Two of these make a folding table's five loose slats into a stiff top. Yearly need: 100,000, at no more than 25 g each.

All distances are from the inside of the front slat's closed wall, where the rod stops. It is pushed in by hand from the rear through nine walls with 6.2 mm holes, which may be 1 mm out of line. The rear slat's outer face is at 286.3 mm; up to 10 mm may stand out behind it. Sprung nylon jaws, 5.5 mm wide and set 5 mm apart, wait at 15.8 and 269.8 mm. They should hold the rod in place, yet let it go at a pull of under 25 N on a split ring of 1 mm wire. For packing, two clips with 6 mm long, 4.8 mm seats hold it at the same two places.

In the worst case the middle slat puts 118 N on it, half at each of two points 61 mm inside supports that are 177 mm apart. It gets wet and sandy.

The holes suggest a 6 mm bar, and the load agrees: 59 N x 61 mm / 21.2 mm³ = 170 MPa. Drawn 6061-T6 yields at about 240 and gives a rod of 22 g. Steel would weigh about 64 g, far over the limit. Anodising deals with the wet.

The rod is 291.3 mm long, so 5 mm stands out at the rear. There a 2.5 mm cross hole takes the ring's two turns.

The front end is a cone down to 3 mm, which finds a hole from 1.6 mm off and spreads the jaws. Two grooves, 5 mm in diameter and 6.5 mm long, lie at 15.8 and 269.8 mm. Their 30 degree ramps let the jaws ride out under a pull, where square shoulders would lock them. The clips use the same grooves, which also stop the rod sliding lengthwise. All turning is near the ends, so the bar's drawn surface serves for the rest.

The part in FreeCAD (millimetres):

```python
"""Support rod."""

from math import radians, tan
import FreeCAD as App
import Part
from FreeCAD import Vector

SLATS = 5
GAP = 3
SLAT_W = 55
WALL = 0.7
SLAT_PITCH = SLAT_W + GAP
TOP_W = SLATS * SLAT_PITCH - GAP
ROD_D = 6
ROD_PROUD = 5
TIP_D, ROD_RAMP, ROD_CHAMFER, GROOVE_D, GROOVE_W = 3, 30, 1, 5, 6.5
RING_HOLE = 2.5
JAW_X = 11
ROD_L = TOP_W - WALL + ROD_PROUD
GROOVE_PITCH = TOP_W - SLAT_W + 2 * JAW_X
GROOVE_Z = SLAT_W / 2 - WALL - JAW_X

ramp, depth = tan(radians(ROD_RAMP)), (ROD_D - GROOVE_D) / 2

# a cone that finds the holes and opens the jaws
profile = [(0, 0), (TIP_D / 2, 0), (ROD_D / 2, (ROD_D - TIP_D) / 2 / ramp)]
# ramped grooves for the jaws and the clips
for z in (GROOVE_Z, GROOVE_Z + GROOVE_PITCH):
    profile += [
        (ROD_D / 2, z - GROOVE_W / 2 - depth / ramp),
        (GROOVE_D / 2, z - GROOVE_W / 2),
        (GROOVE_D / 2, z + GROOVE_W / 2),
        (ROD_D / 2, z + GROOVE_W / 2 + depth / ramp),
    ]
profile += [(ROD_D / 2, ROD_L - ROD_CHAMFER), (ROD_D / 2 - ROD_CHAMFER, ROD_L), (0, ROD_L)]
wire = Part.makePolygon([Vector(x, 0, z) for x, z in profile + profile[:1]])
rod = Part.Face(wire).revolve(Vector(0, 0, 0), Vector(0, 0, 1), 360)

# eye for the ring
eye = Part.makeCylinder(
    RING_HOLE / 2, 2 * ROD_D, Vector(-ROD_D, 0, ROD_L - ROD_PROUD / 2), Vector(1, 0, 0)
)

result = rod.cut(eye)
Part.show(result)
```
